This cover closes the left side of a mower's engine bay and lets cooling air through; 300 a year. Positions are x rearward from the middle roller, y outward from the centreline and z above ground.

It hangs on four M8 points, given at its outer face: (-221, 408, 563), (329, 430, 557), (329, 487, 465) and (-499, 407, 428). It fits between a frame tube whose outer side is at y 391, a hoop whose front is at x 345 and a chassis rail whose top is at z 392. The track's inner edge is at y 517.

Inside, a lift actuator reaches y 482. Its rear pin, at x -114, z 420, must stay reachable, and its moving lead runs out to a hole in the rail's outer side at x -166, z 377. Grass and rain strike the cover.

The cover carries only itself, so 1.5 mm DC01 is enough once it is folded. One laser-cut blank makes four faces: an upright wall at y 487, a roof rising to the frame tube, a slope and a nose that turns in at the front. The bends give it stiffness, and the wall's inner face clears the actuator by 3.5 mm.

The lower edge lies at z 399, 7 mm over the rail. A notch from x -286 to -97, up to z 446, exposes the rear pin and lets the lead out.

Air passes through slanted slots that measure 9 mm along x: 20 in the wall, 7.9 mm wide square across, and 15 in the roof, 7.3 mm wide, with four gills in the slope. The nine wall slots at the notch stop at z 465, which leaves a 19 mm band of sheet. The wall slots alone open about 120 cm².

The bolt holes are 10 mm, to take up errors of the welded frame. Powder coating finishes it.

The part in build123d (millimetres):

```python
"""Left cover. Here y runs to the machine's right, so the cover is drawn as the right one and mirrored to negative y."""

from functools import cache
from math import atan2, degrees, radians, tan
from build123d import *

LEFT, RIGHT = SIDES = (-1, 1)
SKIN, SKIN_BEND = 1.5, 1.5  # covers: thickness, inside radius
PLATE = 4
CLEAR = {3: 3.4, 4: 4.5, 6: 6.6, 8: 9, 10: 11, 12: 13, 16: 16.5, 20: 20.5}  # bolt holes
TUBE = 30
HOOP_X = 360
FRAME_TOP = 583
TOP_RAIL_Y = 376
BROW_X = -295
SLOPE = 27
FRAME_TAB_REACH = 16
COVER_Y, COVER_LOW, COVER_SHOULDER, COVER_RIDGE, COVER_BROW, COVER_CHEEK, COVER_NOSE = 487, 399, 542, 567, -300, -428, -512
COVER_IN, COVER_REAR = TOP_RAIL_Y + TUBE / 2 + 1, HOOP_X - TUBE / 2 - 1
ACTUATOR_NOTCH = (-286, -97, 446)
LOUVRE_W, LOUVRE_PITCH, LOUVRE_SLANT, LOUVRE_X, LOUVRE_TOP, LOUVRE_MID, LOUVRE_LOW = 9, 23.6, 0.55, -316, 509, 465, 420
LOUVRE_FIRST_TOP, LOUVRES = 485, (3, 9, 8)  # long, short, long
TOP_LOUVRES, TOP_LOUVRE_PITCH, TOP_LOUVRE_FROM, TOP_LOUVRE_TO = 15, 27, (-115, 409), (-68, 471)
GILLS, GILL_PITCH, GILL = 4, 31.5, [(-392, 403), (-386, 403), (-320, 472), (-337, 472)]
COVER_BOLT_X, SIDE_BOLT_Z, NOSE_BOLT_Z = -221, 465, 428
X, Y, Z = Vector(1, 0, 0), Vector(0, 1, 0), Vector(0, 0, 1)


class Outline(BaseSketchObject):
    """A polygon of corners (u, v), or (u, v, radius) where rounded."""

    def __init__(self, *corners, mode=Mode.ADD):
        face = Face(Wire.make_polygon([Vector(*c[:2]) for c in corners]))
        for u, v, radius in (c for c in corners if len(c) == 3):
            face = face.fillet_2d(radius, [face.vertices().sort_by_distance((u, v, 0))[0]])
        super().__init__(face if face.normal_at().Z > 0 else -face, mode=mode)


def sides_of(panel):
    return list(zip(panel, [*panel[1:], panel[0]]))


def normal_of(panel):
    return sum((Vector(a).cross(Vector(b)) for a, b in sides_of(panel)), Vector()).normalized()


class Folded(BasePartObject):
    """A sheet-metal feature. Panels are the corners of its outer skin, which on the first panel faces outward.
    Each further panel is bent from the first one that it shares an edge with; other shared edges are open seams."""

    def __init__(self, thickness, radius, outward, *panels):
        panels, bends = [list(p) for p in panels], []
        if normal_of(panels[0]).dot(outward) < 0:
            panels[0].reverse()
        for k, panel in enumerate(panels[1:], 1):
            a, b = next(e for p in panels[:k] for e in sides_of(p) if e[0] in panel and e[1] in panel)
            if (a, b) in sides_of(panel):
                panel.reverse()
            bends.append((a, b))
        normals = {e: normal_of(p) for p in panels for e in sides_of(p)}
        way = {(a, b): (Vector(b) - Vector(a)).normalized() for a, b in normals}
        turn = {(a, b): atan2(n.cross(normals[b, a]).dot(way[a, b]), n.dot(normals[b, a])) for (a, b), n in normals.items() if (b, a) in normals}
        skin_radius = {e: radius + thickness * (turn[e] > 0) for a, b in bends for e in ((a, b), (b, a))}
        setback = {e: skin_radius[e] * tan(abs(t) / 2) if e in skin_radius else thickness * tan(t / 2) + 0.15 for e, t in turn.items()}
        solids, trimmed, relieved = [], {}, set()
        for panel in panels:
            edges, corners = sides_of(panel), []
            for before, after in zip([edges[-1], *edges], edges):
                skew = normals[after].cross(way[before]).dot(way[after])
                corners.append(Vector(after[0]) + (way[after] * setback.get(before, 0) - way[before] * setback.get(after, 0)) / skew)
                if before in skin_radius and after in skin_radius:
                    relieved.add(after[0])
            trimmed.update(zip(edges, sides_of(corners)))
            solids.append(Solid.extrude(Face(Wire.make_polygon(corners)), normals[edges[0]] * -thickness))
        for a, b in bends:
            along, out, (start, end), (far_end, far_start) = way[a, b], normals[a, b], trimmed[a, b], trimmed[b, a]
            start += along * (max((far_start - start).dot(along), 0) + thickness * (a in relieved))
            end += along * (min((far_end - end).dot(along), 0) - thickness * (b in relieved))
            section = Face(Wire.make_polygon([start, end, end - out * thickness, start - out * thickness]))
            hand = 1 if turn[a, b] > 0 else -1
            solids.append(Solid.revolve(section, degrees(abs(turn[a, b])), Axis(start - out * skin_radius[a, b] * hand, along * hand)))
        super().__init__(solids[0].fuse(*solids[1:]))


def drill(seats, d, depth):
    with Locations(*seats):
        Hole(d / 2, depth)


def seat(at, out, along=None):
    """A place on a face: Z points out of it."""
    return Plane(origin=at, x_dir=along, z_dir=out).location


def pair(at, out, along=X):
    """A seat on the right and its image on the left, the left one first."""
    return [seat(*[(v[0], side * v[1], v[2]) for v in map(tuple, (at, out, along))]) for side in SIDES]


class Facet(Plane):
    """A sloping face through three corners, its Z upward."""

    def __init__(self, a, b, c):
        normal = normal_of([a, b, c])
        super().__init__(origin=a, x_dir=Vector(b) - Vector(a), z_dir=normal if normal.Z > 0 else -normal)

    def over(self, x, y):
        n, o = self.z_dir, self.origin
        return (x, y, o.Z - (n.X * (x - o.X) + n.Y * (y - o.Y)) / n.Z)

    def uv(self, x, y):
        return tuple(self.to_local_coords(Vector(self.over(x, y))))[:2]


def on_slope(x, z_at_brow=FRAME_TOP, brow=BROW_X):
    return z_at_brow - (brow - x) * tan(radians(SLOPE))


def beside_tube(toward, out, face_y):
    """The y of a cover bolt whose tab just meets a tube's side at face_y."""
    return face_y - (toward * FRAME_TAB_REACH - out * (SKIN + PLATE)).Y


SHOULDER_FRONT, SHOULDER_REAR = (COVER_BROW, COVER_Y, COVER_SHOULDER), (COVER_REAR, COVER_Y, COVER_SHOULDER)
RIDGE_FRONT, CHEEK_TOP = (BROW_X, COVER_IN, COVER_RIDGE), (COVER_CHEEK, COVER_Y, on_slope(COVER_CHEEK, COVER_SHOULDER, COVER_BROW))
COVER_ROOF, COVER_SLOPE = Facet(SHOULDER_FRONT, SHOULDER_REAR, RIDGE_FRONT), Facet(CHEEK_TOP, SHOULDER_FRONT, RIDGE_FRONT)
NOSE_WAY = Vector(COVER_NOSE - COVER_CHEEK, COVER_IN - COVER_Y).normalized()
NOSE_BOLT = Vector(COVER_CHEEK, COVER_Y, NOSE_BOLT_Z) + NOSE_WAY * ((beside_tube(NOSE_WAY, NOSE_WAY.cross(Z), COVER_IN - 1) - COVER_Y) / NOSE_WAY.Y)
REAR_BOLT_X = HOOP_X - TUBE / 2 - FRAME_TAB_REACH
COVER_SEATS = [
    *pair(COVER_ROOF.over(COVER_BOLT_X, beside_tube(-COVER_ROOF.y_dir, COVER_ROOF.z_dir, COVER_IN - 1)), COVER_ROOF.z_dir, -COVER_ROOF.y_dir),
    *pair(COVER_ROOF.over(REAR_BOLT_X, (COVER_IN + COVER_Y) / 2 - 10), COVER_ROOF.z_dir),
    *pair((REAR_BOLT_X, COVER_Y, SIDE_BOLT_Z), Y),
    *pair(NOSE_BOLT, NOSE_WAY.cross(Z), NOSE_WAY),
]


def slanted_slot(a, b, width, radius=1.5):
    """A louvre from a to b, its ends cut along u."""
    Outline(*[(u + k * width / 2, v, radius) for (u, v), k in ((a, -1), (a, 1), (b, 1), (b, -1))])


@cache
def make_right_cover():
    cheek_low, nose_top = (COVER_CHEEK, COVER_Y, COVER_LOW), COVER_SLOPE.over(COVER_NOSE, COVER_IN)
    wall = [(COVER_REAR, COVER_Y, COVER_LOW), SHOULDER_REAR, SHOULDER_FRONT, CHEEK_TOP, cheek_low]
    roof = [SHOULDER_FRONT, SHOULDER_REAR, (COVER_REAR, COVER_IN, COVER_RIDGE), RIDGE_FRONT]
    slope = [CHEEK_TOP, SHOULDER_FRONT, RIDGE_FRONT, nose_top]
    nose = [cheek_low, CHEEK_TOP, nose_top, (COVER_NOSE, COVER_IN, COVER_LOW)]
    (front, rear, high), below = ACTUATOR_NOTCH, COVER_LOW - 1
    with BuildPart() as cover:
        Folded(SKIN, SKIN_BEND, Y, wall, roof, slope, nose)
        with BuildSketch(Plane.XZ.offset(-COVER_Y)):
            Outline((front, below), (rear, below), (rear, high, 12), (front, high, 12))
            for k in range(sum(LOUVRES)):
                low, top = LOUVRE_MID if 0 <= k - LOUVRES[0] < LOUVRES[1] else LOUVRE_LOW, LOUVRE_TOP if k else LOUVRE_FIRST_TOP
                slanted_slot(*[(LOUVRE_X + k * LOUVRE_PITCH - (LOUVRE_TOP - z) * LOUVRE_SLANT, z) for z in (low, top)], LOUVRE_W)
        extrude(amount=SKIN, mode=Mode.SUBTRACT)
        with BuildSketch(COVER_ROOF):
            with GridLocations(TOP_LOUVRE_PITCH, 0, TOP_LOUVRES, 1, align=Align.MIN):
                slanted_slot(COVER_ROOF.uv(*TOP_LOUVRE_FROM), COVER_ROOF.uv(*TOP_LOUVRE_TO), LOUVRE_W)
        extrude(amount=-SKIN, mode=Mode.SUBTRACT)
        with BuildSketch(COVER_SLOPE):
            for k in range(GILLS):
                Outline(*[(*COVER_SLOPE.uv(x - k * GILL_PITCH, y), 1) for x, y in GILL])
        extrude(amount=-SKIN, mode=Mode.SUBTRACT)
        drill(COVER_SEATS[1::2], CLEAR[8] + 1, 2 * SKIN)
    return cover.part


piece = make_right_cover()
plane = Plane.XZ

with BuildPart() as image:
    add(mirror(piece, about=plane, mode=Mode.PRIVATE))

result = image.part
```
